- The seat for one motor at the end of a drone's arm.
- Datum: the middle of the arm's end fitting; x outward along the arm, y across.
- Motor axis at x = 4.5 mm. Users bring motors with M3 holes on 16, 19 or 25 mm circles, a foot up to 36 mm across and a shaft end that may stick out below.
- Underneath, two rows of clamps cross the arm at x = ±22 mm, 6 mm long each. Their inner faces are hollowed 1 mm deep at y = 0, for the head of an M3 motor screw. The arm's 16 mm tube runs through them under the whole plate, its top 3.5 mm below the plate. M2.5 screws with 4.5 mm heads pass through them at y = ±10.75 mm.
- When the arm is folded, the drone's body is 15 mm from the arm's axis, at the plate's own height.
- Thrust: 12 N upward.
- Outdoor use, 12,000 a year.

One plate has to fit several motors, so I use slots in place of fixed holes. Six slots, 3.2 mm wide, run from 8 to 14 mm off the motor axis, which covers all three circles. The four diagonal ones take a normal four-hole motor. A 10 mm centre hole clears the shaft, but the shaft's end must stick out less than 5 mm below the motor's foot: the plate takes 1.5 mm, and the tube lies 3.5 mm under it.

The plate is 50 × 27 mm and widens to 29 mm beside the motor, to leave material outside the slots. That still passes the folded body with 0.5 mm. The four 2.7 mm corner holes are far enough out that their screw heads leave a 36.6 mm circle for the foot.

It is routed from 1.5 mm phenolic laminate. Between the clamp rows 12 N gives about 126 N mm. Through the slots some 17 mm of width remains, or 6.3 mm³, so the stress is about 20 MPa, and the motor's own foot stiffens the plate further. The ends are scooped 2.5 mm between the screws.

The model, in build123d:

```python
"""Motor plate. z = 0 is its underside, 11.5 mm above the middle of the arm's end fitting."""

from build123d import *

SHEET = 1.5
M25_CLEAR = 2.7
BOX_L = 50
BOX_W = 27
BOX_BULGE = 29
BOX_SCOOP_R, BOX_SCOOP, BOX_CORNER_R = 13, 2.5, 1.5         # in the plates' ends, between the screws
CLAMP_T = 6
CLAMP_PITCH, BOX_SCREW_PITCH = BOX_L - CLAMP_T, 21.5
MOTOR_OFFSET, MOTOR_HOLE, MOTOR_BULGE_L = 4.5, 10, 25
MOTOR_SLOT_W, MOTOR_SLOT_FROM, MOTOR_SLOT_TO = 3.2, 8, 14   # M3 motor patterns of 16, 19 and 25
MOTOR_SLOT_ANGLES = (0, 45, 135, 180, 225, 315)
SIDES = (1, -1)


def flipped(points, sx=1, sy=1, dy=0):
    return [(sx * x, sy * y + dy) for x, y in points]


BOX_HOLES = [(sx * CLAMP_PITCH / 2, sy * BOX_SCREW_PITCH / 2) for sx in SIDES for sy in SIDES]


def box_outline(middle, length, width):
    """A motor box plate with scooped ends, whose long sides step out or in to this width."""
    step, a, b = abs(width - BOX_W) / 2, middle - length / 2, middle + length / 2
    edge = [(-BOX_L / 2, BOX_W / 2), (a - step, BOX_W / 2), (a, width / 2), (b, width / 2), (b + step, BOX_W / 2), (BOX_L / 2, BOX_W / 2)]
    with BuildSketch(mode=Mode.PRIVATE) as outline:
        Polygon(*flipped(edge, sy=-1), *edge[::-1], align=None)
        with GridLocations(BOX_L + 2 * (BOX_SCOOP_R - BOX_SCOOP), 0, 2, 1):
            Circle(BOX_SCOOP_R, mode=Mode.SUBTRACT)
        fillet([v for v in outline.vertices() if abs(v.Y) > BOX_SCOOP], BOX_CORNER_R)
    return outline.sketch


with BuildPart() as plate:
    with BuildSketch():
        add(box_outline(MOTOR_OFFSET, MOTOR_BULGE_L, BOX_BULGE))
        with Locations((MOTOR_OFFSET, 0)):
            Circle(MOTOR_HOLE / 2, mode=Mode.SUBTRACT)
            for angle in MOTOR_SLOT_ANGLES:
                with PolarLocations((MOTOR_SLOT_FROM + MOTOR_SLOT_TO) / 2, 1, angle):
                    SlotCenterToCenter(MOTOR_SLOT_TO - MOTOR_SLOT_FROM, MOTOR_SLOT_W, mode=Mode.SUBTRACT)
        with Locations(*BOX_HOLES):
            Circle(M25_CLEAR / 2, mode=Mode.SUBTRACT)
    extrude(amount=SHEET)

result = plate.part
```
